This is the pressure body of a small acoustic ranging unit that works at 6,000 m, under 61 MPa of sea water. From one end, it holds a battery 41 mm across and 155 mm long, a 15 mm space for leads, an electronics module 41 mm across and 43 mm long, and another 15 mm space. Identical end plugs close both ends. Each has a 72 mm flange that bears on the end face, an M54 × 1.5 thread over the first 12 mm, then a 49.92 mm plug reaching 28 mm in. Its O-ring, of 2.5 mm cord in a 46 mm groove, lies 20.5 to 23.8 mm from the flange. The unit may be 80 mm across at most. We lose one on every dive and make 50 a year.

The contents and two plugs add up to 284 mm, which is the length. A 42 mm bore clears the 41 mm stack.

Pressure sets the wall. With the outside flush with the 72 mm flanges it is 15 mm thick, and the hoop stress at the bore is 2 × 61 × 36² / (36² − 21²) = 185 MPa. 6061-T6 yields at about 276 MPa, machines quickly and is cheap enough to lose. It is turned from thick-walled tube and hard anodised.

Each mouth steps down from thread to 50 mm seal bore to main bore. The O-ring stands about 51 mm across in its groove, so it passes the 52.4 mm thread crests untouched, and a 2 mm taper then squeezes it in. The wall is thinnest at the thread relief, but that lies outside the seal, with sea pressure on both sides. Inside the seal, the 50 mm bore leaves 11 mm of wall for only about 5 mm, and there the plug backs it, 0.04 mm away.

The model, in CadQuery:

```python
"""Ranging tube."""

import cadquery as cq

LEAD_IN = 0.5
TUBE_D, TUBE_BORE, TUBE_L = 72, 42, 284  # a wall for 600 bar
CAP_THREAD = 54
CAP_THREAD_L = 12
CAP_RELIEF = 3.15
SEAL_BORE = 50
CAP_PLUG_L = 28

TUBE_MOUTH = [(CAP_THREAD / 2, 0), (CAP_THREAD / 2, CAP_THREAD_L + 0.5), (CAP_THREAD / 2 + 0.3, CAP_THREAD_L + 0.5),
              (CAP_THREAD / 2 + 0.3, CAP_THREAD_L + 0.5 + CAP_RELIEF), (SEAL_BORE / 2 + 0.6, CAP_THREAD_L + 0.5 + CAP_RELIEF),
              (SEAL_BORE / 2, CAP_THREAD_L + 2.5 + CAP_RELIEF), (SEAL_BORE / 2, CAP_PLUG_L + 1), (TUBE_BORE / 2, CAP_PLUG_L + 2)]

r = TUBE_D / 2
outside = [(r - LEAD_IN, TUBE_L), (r, TUBE_L - LEAD_IN), (r, LEAD_IN), (r - LEAD_IN, 0)]
tube = (
    cq.Workplane("XZ")
    .polyline(TUBE_MOUTH + [(x, TUBE_L - z) for x, z in TUBE_MOUTH[::-1]] + outside)
    .close()
    .revolve(360, (0, 0), (0, 1))
)

result = tube
```
